The battery door of a bath toy, set in the throat of its hull. Datum: the door's sealing plane, Z into the hull, X aft.

The hull's recess runs from X -15.05 to 10.15 and breaks out through both flanks; the outside must carry on the throat's curve, about 5 mm below the plane at X 0. At the rear the recess has a slot 4.8 mm wide reaching X 11.6, with a shelf at Z -3.7.

A gasket presses on the plane along a rounded rectangle, 17.1 x 14.8 mm, centred on X 0.7. Inside it two LR44 cells, 11.6 mm across and 5.4 mm long, meet at X 0.7 with their axes along X at Z 2.2. At X -10.7 an M1.6 nut sits in a post that ends on the plane. The screw is M1.6 x 4, threaded over its last 2 mm, with a 1.15 mm neck and a 2.8 mm head. It must stay with the door. At 1.5 m, water presses the door inward with about 4 N. 500,000 a year.

The only screw is at the front, so the rear is held by a hook: 4.5 mm wide, reaching 1.1 mm aft, with its foot on the shelf at Z -3.7. The door swings in on that foot and the screw draws the front against the nut's post, which sets the gasket's squeeze.

It is injection moulded in ABS. Solid, it would be 5 mm thick and would sink over the sealing plane, so it is cored to the hull's wall, leaving a flat land under the gasket. Below Z 0 the cells need 3.6 mm; a trough of 5.95 mm radius takes them, with a 0.9 mm rib under each.

The screw's head sits in a 3.1 mm well. Under it is a 0.9 mm web with a 1.35 mm hole. The M1.6 thread forms its way through once, then the screw hangs by its neck. A relief above the web, 2 mm across, gives the thread room when it is undone.

The part in CadQuery (millimetres):

```python
"""Hatch."""

import math
import cadquery as cq

DRAFT, RIB_DRAFT = 1, 0.6
RIB = 0.9
LEAD_IN = 0.3
THROUGH = 12  # from the middle plane to beyond the flank
HULL = [
    (0.2, 10.2),
    (1.8, 10.6, 0, 8.4, 1.35, 0.45, 2, 2),
    (3.7, 10.4, 0.5, 6.1, 2.4, 0.32, 2.1, 1.8),
    (6.7, 10.2, 1.6, 2.9, 3.8, 0.3, 2.2, 1.8),
    (10.2, 10.1, 3.2, -0.8, 5.4, 0.35, 2.2, 2),
    (14, 10.2, 5.7, -4.7, 7.1, 0.43, 2.2, 2.3),
    (18, 10.2, 10.8, -8.9, 8.7, 0.49, 2.2, 2.6),
    (22, 10.1, 18, -12.2, 9.9, 0.5, 2.2, 2.6),
    (26, 10.1, 25, -13.6, 10.6, 0.5, 2.1, 2.6),
    (31, 9.9, 31, -14, 10.8, 0.48, 2, 2.5),
    (37, 9.4, 37, -13.3, 10.4, 0.47, 2, 2.3),
    (42, 8.5, 42, -12.1, 9.6, 0.47, 2, 2.2),
    (48, 7.3, 48, -10.2, 8.2, 0.47, 2, 2.1),
    (52.5, 6.3, 52.5, -8.2, 6.8, 0.48, 2, 2),
    (55.8, 5.2, 55.8, -6.2, 5.6, 0.5, 2, 2),
]
ROOM = [  # the hollow, within a wall of 1.3
    (2.6, 8.6),
    (4.3, 9, 2.2, 7.1, 1.1, 0.4, 2, 2),
    (7, 8.9, 3, 4, 2.3, 0.33, 2.1, 1.9),
    (10.4, 8.8, 5.1, 0.3, 3.9, 0.35, 2.2, 2),
    (14, 8.9, 7.2, -3.9, 5.5, 0.43, 2.2, 2.2),
    (18, 8.9, 11.6, -7.8, 7.1, 0.49, 2.2, 2.5),
    (22, 8.8, 18.4, -10.9, 8.5, 0.5, 2.2, 2.5),
    (26, 8.8, 25, -12.2, 9.1, 0.5, 2.1, 2.5),
    (31, 8.6, 31, -12.7, 9.3, 0.48, 2, 2.4),
    (37, 8.1, 37, -12, 9.1, 0.47, 2, 2.3),
    (42, 7.2, 42, -10.8, 8.3, 0.47, 2, 2.2),
    (48, 6.1, 48, -8.9, 7, 0.47, 2, 2.1),
    (52.5, 5, 52.5, -6.9, 5.6, 0.48, 2, 2),
    (54.8, 4.2, 54.8, -5.5, 4.7, 0.5, 2, 2),
]
BROW = [(2.5, 9.7, 0, 1, 1), (6.5, 8.6, 0.25, 1.1, 1.1), (11.5, 7.2, 0.55, 1.1, 0.9), (15, 7.5, 1, 1.3, 0.85),
        (18.5, 7.3, 0.75, 1.4, 1), (23.5, 6.6, 0.35, 1.7, 1.4), (30, 5.2, 0, 2, 2)]
EYE_SOCKET = [(10.5, 5.2, 0, 0.8, 0.8), (13, 5.3, -0.5, 1, 1), (15, 5.4, -0.8, 1.1, 1.1), (16.5, 5.7, -0.4, 1, 1), (20, 5.4, 0, 1.2, 1.6)]
EYELID = [(11.6, 4.3, 0, 0.4, 0.6), (13.6, 3.8, 0.15, 0.4, 0.6), (15.8, 3.8, 0.2, 0.4, 0.6), (17.3, 5, 0, 0.4, 0.6)]
NOSTRIL = [(2.4, 6, 0, 0.3, 0.3), (3.3, 6.9, -0.45, 0.45, 0.3), (4.4, 7.4, -0.25, 0.45, 0.3), (5.3, 7.4, 0, 0.3, 0.3)]
LIP = [(1, 1.3, -0.9, 0.9, 3.2), (4.5, 1.4, -0.9, 0.9, 3.2), (8.7, 0.4, -0.8, 0.9, 3.2), (12.6, -1.9, -0.8, 0.9, 3.2),
       (14.5, -3.8, -0.8, 0.9, 3.2), (16, -6, -0.55, 1, 3), (17.5, -7.5, 0, 1.2, 2.5)]
GAPE = [(2, 0, -0.2, 0.9, 0.7), (5, 0, -0.45, 0.9, 0.7), (8.6, -0.6, -0.5, 0.75, 0.65), (11.2, -1.3, -0.35, 0.5, 0.5), (12.8, -2, 0, 0.4, 0.4)]
JAW = [(2.5, -2.1, 0.15, 0.7, 1), (6, -2.2, 0.25, 0.7, 1), (10, -2.6, 0.3, 0.6, 0.9), (13, -2.9, 0, 0.6, 0.8)]
CHIN = [(5, -3.2, 0, 0.7, 0.9), (8.5, -3.9, -0.1, 0.7, 0.9), (11.5, -4.2, -0.15, 0.7, 0.9), (14, -3.7, 0, 0.7, 0.9)]
CHEEK = [(16.5, -7, 0, 1, 1.5), (20, -7.4, -0.2, 1, 1.5), (23.5, -6.9, -0.25, 1.2, 1.2), (25.4, -4.2, -0.25, 1.1, 0.6), (25.7, -1, 0, 1, 0.5)]
THROAT = [(15.5, -9.9, 0, 0.4, 0.5), (18.6, -11.1, -0.1, 0.35, 0.5), (21.8, -10.7, -0.15, 0.35, 0.5), (24.1, -9.7, -0.2, 0.35, 0.5), (24.8, -8.2, 0, 0.35, 0.5)]
GILLS = [
    [(27.2, 4.4, 0, 1.2, 0.5), (26, 2.3, -0.45, 1.1, 0.35), (26.2, 0.7, -0.5, 0.7, 0.25), (27, -1, -0.5, 0.5, 0.22), (27.3, -3.3, -0.5, 0.5, 0.22),
     (26.9, -5.6, -0.5, 0.5, 0.22), (26.2, -7.6, -0.4, 0.45, 0.25), (25.6, -9.3, -0.3, 0.45, 0.3), (24.4, -10.8, 0, 0.45, 0.3)],
    [(28.8, 2.2, 0, 1, 0.4), (27.8, 0, -0.45, 0.8, 0.25), (28.2, -1.8, -0.5, 0.5, 0.22), (28.4, -3.7, -0.5, 0.5, 0.22),
     (28, -5.8, -0.5, 0.5, 0.22), (27.2, -7.8, -0.4, 0.45, 0.25), (26.6, -9.5, -0.25, 0.45, 0.3), (25.6, -11, 0, 0.45, 0.3)],
    [(30.4, 0.7, 0, 0.9, 0.4), (29.4, -1.6, -0.45, 0.7, 0.25), (29.7, -3.6, -0.5, 0.55, 0.22), (29.3, -5.7, -0.5, 0.55, 0.22),
     (28.3, -8.1, -0.35, 0.5, 0.25), (27.5, -9.7, 0, 0.45, 0.3)],
    [(30.9, -1.2, 0, 0.8, 0.3), (31.1, -3.4, -0.2, 0.8, 0.25), (30.4, -6.6, -0.2, 0.7, 0.25), (28.9, -9.2, 0, 0.6, 0.3)],
]
GILL_ZONE = (24.6, 31.8)
BEHIND_FACE = [  # the wall follows the mouth and the eye
    [(3, 0.3, -0.6, 1.8, 2.4), (8, 0, -1.15, 1.8, 2.6), (13, -2, -0.8, 1.8, 2.6), (18, -7, 0, 1.8, 2.4)],
    [(10, 5.2, 0, 1.5, 1.5), (14.6, 5.3, -0.4, 1.5, 1.5), (19, 5.4, 0, 1.5, 1.5)],
]
BAY_TILT = 4.5
TO_BAY = cq.Location((0, 0, 0), (0, 1, 0), -BAY_TILT) * cq.Location((-24.1, 0, 7.85))  # from the body's frame to the hatch's
HATCH_PLAN = [(-14.9, 0), (-14.5, 2.9), (-12.7, 5.8), (-9, 11.5), (1.2, 11.5), (4.4, 8.3), (8.3, 7.1), (9.8, 5), (10, 0)]
HATCH_CORNER = 2
HATCH_DEPTH = 8
HOOK_WIDTH = 4.5
HOOK_REACH = 1.1
HOOK_HEIGHT = 3.7
HOOK_T = 1.4
CELL_H = 5.4
CELL_Z, CELL_PLAY = 2.2, 0.2
POCKET_X, POCKET_LENGTH, POCKET_WIDTH, POCKET_CORNER = 0.7, 14.2, 11.9, 2.4  # for two IEC LR44 cells
CRADLE_MARGIN, HATCH_RIM = 0.6, 1.2  # the hatch is cored within its sealing land and beside its screw
BAY_LIP = 0.95
GROOVE_WIDTH = 1
SCREW_X, WELL_D = -10.7, 3.1
SCREW_SEAT, SCREW_WEB, SCREW_RELIEF_D = 1.7, 0.9, 2
SCREW_HOLE_D = 1.35  # the screw forms a thread on its way through, and then hangs in the hatch by its neck
NUT_BOSS_D = 4.6
SHELL_END = HULL[-1][0]
HATCH_END = HATCH_PLAN[-1][0]


def running(lengths):
    """Marks at the ends of lengths laid end to end."""
    marks = [0]
    for length in lengths:
        marks.append(marks[-1] + length)
    return marks


def span_at(marks, s):
    """Index of the span between marks that holds s."""
    return min(sum(m <= s for m in marks), len(marks) - 1) - 1


def faired(rows, step):
    """Rows at close steps on a fair curve through the given ones; step(row) is the spacing there."""
    spans = [math.dist(a[:5], b[:5]) for a, b in zip(rows, rows[1:])]
    rates = [[(v - u) / h for u, v in zip(a, b)] for a, b, h in zip(rows, rows[1:], spans)]
    inner = [[(p * k + q * h) / (h + k) for p, q in zip(a, b)] for a, b, h, k in zip(rates, rates[1:], spans, spans[1:])]
    slopes = [[2 * p - q for p, q in zip(rates[0], inner[0])], *inner, [2 * p - q for p, q in zip(rates[-1], inner[-1])]]
    marks = running(spans)

    def row_at(s):
        k = span_at(marks, s)
        t, h = (s - marks[k]) / spans[k], spans[k]
        return [(1 + 2 * t) * (1 - t) ** 2 * a + t * (1 - t) ** 2 * h * p + t * t * (3 - 2 * t) * b + t * t * (t - 1) * h * q
                for a, b, p, q in zip(rows[k], rows[k + 1], slopes[k], slopes[k + 1])]

    stations = [0]
    while stations[-1] < marks[-1]:
        stations.append(stations[-1] + step(row_at(stations[-1])))
    return [row_at(s * marks[-1] / stations[-1]) for s in stations]


def half_section(row, count, crowd=0.4):
    """Points round the left half of a row, leaning in from the middle plane by the draft; crowd gathers them at its ends."""
    xa, za, xb, zb, half, widest, full_a, full_b = row
    chord, fine = math.hypot(xb - xa, zb - za), []
    for k in range(201):
        turn = math.pi * k / 200
        full, reach = (full_a, -widest) if k < 100 else (full_b, 1 - widest)
        out = math.sin(turn) ** (2 / full) if 0 < k < 200 else 0
        lean = math.tan(math.radians(1.5 * DRAFT)) * half / chord / abs(reach)
        along = widest + reach * (1 - lean * out) * abs(math.cos(turn)) ** (2 / full)
        fine.append(cq.Vector(xa + (xb - xa) * along, -half * out, za + (zb - za) * along))
    run, points = running([(b - a).Length for a, b in zip(fine, fine[1:])]), []
    for k in range(count):
        s = run[-1] * (k / count - crowd * math.sin(math.tau * k / count) / math.tau)
        i = span_at(run, s)
        points.append(fine[i] + (fine[i + 1] - fine[i]) * ((s - run[i]) / (run[i + 1] - run[i])))
    return points + fine[-1:]


def rise(stroke, x, z):
    """How far a stroke raises the surface at x, z."""
    nearest = None
    for a, b in zip(stroke, stroke[1:]):
        dx, dz = b[0] - a[0], b[1] - a[1]
        t = min(max(((x - a[0]) * dx + (z - a[1]) * dz) / (dx * dx + dz * dz), 0), 1)
        far = math.hypot(x - a[0] - t * dx, z - a[1] - t * dz)
        if not nearest or far < nearest[0]:
            nearest = far, a, b, t, ((z - a[1]) * dx - (x - a[0]) * dz) / math.hypot(dx, dz)
    far, a, b, t, aside = nearest
    height, left, right = (u + (v - u) * t for u, v in zip(a[2:], b[2:]))
    return height * math.exp(-(aside / (left if aside > 0 else right)) ** 2 - (far * far - aside * aside) / (left * right))


def embossed(sections, relief):
    """The sections with the strokes raised along the surface's normal."""
    strokes, out = [faired(s, lambda row: 0.5) for s in relief], []
    bounds = [[f(p[k] + 2.5 * way * max(p[3:]) for p in s) for k in (0, 1) for f, way in ((min, -1), (max, 1))] for s in strokes]
    for before, points, after in zip(sections, sections[1:], sections[2:]):
        out.append([])
        for j, p in enumerate(points):
            x, z = p.x, p.z
            height = sum(rise(s, x, z) for s, (x0, x1, z0, z1) in zip(strokes, bounds) if x0 < x < x1 and z0 < z < z1)
            across = points[j + 1] - points[j - 1] if 0 < j < len(points) - 1 else cq.Vector(0, 1 if j else -1, 0)
            normal = across.cross(after[j] - before[j]).normalized()
            out[-1].append(p + normal * height)
    return [sections[0], *out, sections[-1]]


def round_tip(tip, row):
    """Rows that close a row to a round tip, from the tip inward."""
    middle = [(row[k] + row[k + 2]) / 2 for k in (0, 1)] * 2
    return [(*[t + (m - t) * f * f + (v - m) * f for t, m, v in zip(tip * 2, middle, row)], row[4] * f, *row[5:]) for f in (0.1, 0.35, 0.65)]


def b_spline(poles):
    """The uniform cubic B-spline with these poles, drawn through its knots."""
    def next_to_end(a, b, c):
        return (a * 3 + b * 7 + c * 2) * (1 / 12)

    knots = [
        poles[0],
        next_to_end(*poles[1:4]),
        *[(a + b * 4 + c) * (1 / 6) for a, b, c in zip(poles[2:-2], poles[3:-2], poles[4:-2])],
        next_to_end(*poles[-2:-5:-1]),
        poles[-1],
    ]
    tangents = [(poles[1] - poles[0]) * 3, (poles[-1] - poles[-2]) * 3]
    return cq.Edge.makeSpline(knots, tangents=tangents, parameters=[float(k) for k in range(len(knots))], scale=False)


def sculpt(rows, step, count, relief):
    """A solid lofted through the rows, with a flat parting face."""
    rows = round_tip(*rows[:2]) + rows[1:]
    rows = faired(rows, lambda row: min(step(row) if callable(step) else step, 0.05 + math.dist(row[:2], row[2:4]) / 6))
    sections = embossed([half_section(row, count) for row in rows], relief)
    curves = [b_spline(points) for points in sections]
    loft = cq.Solid.makeLoft([cq.Wire.assembleEdges([c]) for c in curves])
    left = cq.Workplane(obj=loft).faces("%BSPLINE").val()
    ends = [curves[0], curves[-1]]
    shut = [cq.Edge.makeLine(e.startPoint(), e.endPoint()) for e in ends]
    seams = [e for e in left.Edges() if abs(e.positionAt(0.5).y) < 1e-4]
    flats = [cq.Face.makeFromWires(cq.Wire.assembleEdges(edges)) for edges in [seams + shut, *zip(ends, shut)]]
    return cq.Solid.makeSolid(cq.Shell.makeShell([left, *flats])).fix()


def hull_step(row):
    if GILL_ZONE[0] < row[0] < GILL_ZONE[1]:
        return 0.24
    return 1.8 if GILL_ZONE[1] + 2 < row[0] < SHELL_END - 2 else 0.6


def skin():
    """Left half of the body, with its brow, eyelid, nostril, lips, cheek, throat fold and gills."""
    return sculpt(HULL, hull_step, 80, [BROW, EYE_SOCKET, EYELID, NOSTRIL, LIP, GAPE, JAW, CHIN, CHEEK, THROAT, *GILLS])


def room():
    return sculpt(ROOM, 1.8, 24, BEHIND_FACE)


def rounded(points, corner):
    """A closed outline with its corners rounded, except on the middle plane."""
    face = cq.Face.makeFromWires(cq.Wire.makePolygon([cq.Vector(x, y, 0) for x, y in points], close=True))
    return face.fillet2D(corner, [v for v in face.Vertices() if abs(v.Y) > 1]).outerWire()


def rounded_rect(x, length, width, corner):
    a, b = length / 2, width / 2
    return rounded([(x - a, -b), (x + a, -b), (x + a, b), (x - a, b)], corner)


def drafted(outlines, depth, draft):
    """Solids from the outlines downward, their walls leaning in by the draft."""
    solids = []
    for outline in outlines:
        foot = outline.offset2D(-depth * math.tan(math.radians(draft)), "intersection")[0]
        solids.append(cq.Solid.makeLoft([outline, foot.translate(cq.Vector(0, 0, -depth))]))
    return cq.Workplane(obj=cq.Compound.makeCompound(solids))


def pocket_plan(margin):
    """The cell pocket's outline grown by a margin."""
    return rounded_rect(POCKET_X, POCKET_LENGTH + 2 * margin, POCKET_WIDTH + 2 * margin, POCKET_CORNER + margin)


def hatch_plan(margin):
    outline = rounded(HATCH_PLAN[::-1] + [(x, -y) for x, y in HATCH_PLAN[1:-1]], HATCH_CORNER)
    return outline.offset2D(margin, "intersection")[0] if margin else outline


def hatch_blank():
    """The throat between the hatch's seams, with the hook at its back."""
    hook = drafted([rounded_rect(HATCH_END, 2 * HOOK_REACH, HOOK_WIDTH, 0.5)], HOOK_HEIGHT, RIB_DRAFT)
    lead_in = (
        cq.Workplane("XZ")
        .center(HATCH_END + HOOK_REACH, -HOOK_HEIGHT)
        .polygon(4, 2 * LEAD_IN)
        .extrude(HOOK_WIDTH, both=True)
    )
    return (
        drafted([hatch_plan(0)], HATCH_DEPTH, DRAFT / 2)
        .intersect(cq.Workplane(obj=skin().moved(TO_BAY)))
        .mirror("XZ", union=True)
        .union(hook)
        .cut(lead_in)
    )


def hook_pockets():
    # They leave of the hook a foot and a web
    x, y = HATCH_END - 0.1 + HOOK_REACH, RIB / 2 + HOOK_WIDTH / 4
    plan = cq.Workplane().pushPoints([(x, y), (x, -y)]).rect(2 * HOOK_REACH, HOOK_WIDTH / 2)
    return drafted(plan.vals(), HOOK_HEIGHT - HOOK_T, DRAFT)


def hatch_hollow():
    # Cored to the shells' wall, with a rib under each cell
    front = POCKET_X - POCKET_LENGTH / 2 - RIB
    plan = (
        cq.Sketch()
        .face(hatch_plan(-HATCH_RIM))
        .face(pocket_plan(BAY_LIP + GROOVE_WIDTH + 0.1), mode="s")
        .push([(front + THROUGH, 0)])
        .rect(2 * THROUGH, 2 * THROUGH, mode="s")
        .reset()
        .push([(SCREW_X, 0)])
        .rect(THROUGH, NUT_BOSS_D + 0.2, mode="s")
        .reset()
        .face(pocket_plan(CRADLE_MARGIN))
        .push([(POCKET_X + way * CELL_H / 2, 0) for way in (-1, 1)])
        .rect(RIB, 2 * THROUGH, mode="s")
        .reset()
    )
    trough = (
        cq.Workplane("YZ", origin=(POCKET_X, 0, CELL_Z))
        .circle(POCKET_WIDTH / 2)
        .extrude(CELL_H + 2 * CELL_PLAY, both=True)
        .cut(cq.Workplane().box(2 * THROUGH, 2 * THROUGH, THROUGH, centered=(True, True, False)))
    )
    return (
        drafted([face.outerWire() for face in plan], HATCH_DEPTH / 1.6, DRAFT)
        .intersect(cq.Workplane(obj=room().moved(TO_BAY)))
        .mirror("XZ", union=True)
        .union(trough)
    )


def screw_well():
    foot = WELL_D / 2 + HATCH_DEPTH * math.tan(math.radians(DRAFT))
    return cq.Workplane(
        obj=cq.Solid.makeCone(WELL_D / 2, foot, HATCH_DEPTH, cq.Vector(SCREW_X, 0, -SCREW_SEAT), cq.Vector(0, 0, -1))
    )


hatch = (
    hatch_blank()
    .cut(hatch_hollow())
    .cut(hook_pockets())
    .cut(screw_well())
    .copyWorkplane(cq.Workplane("XY", origin=(SCREW_X, 0, 0)))
    .cboreHole(SCREW_HOLE_D, SCREW_RELIEF_D, SCREW_SEAT - SCREW_WEB)  # room for the thread of the undone screw
)

result = hatch
```
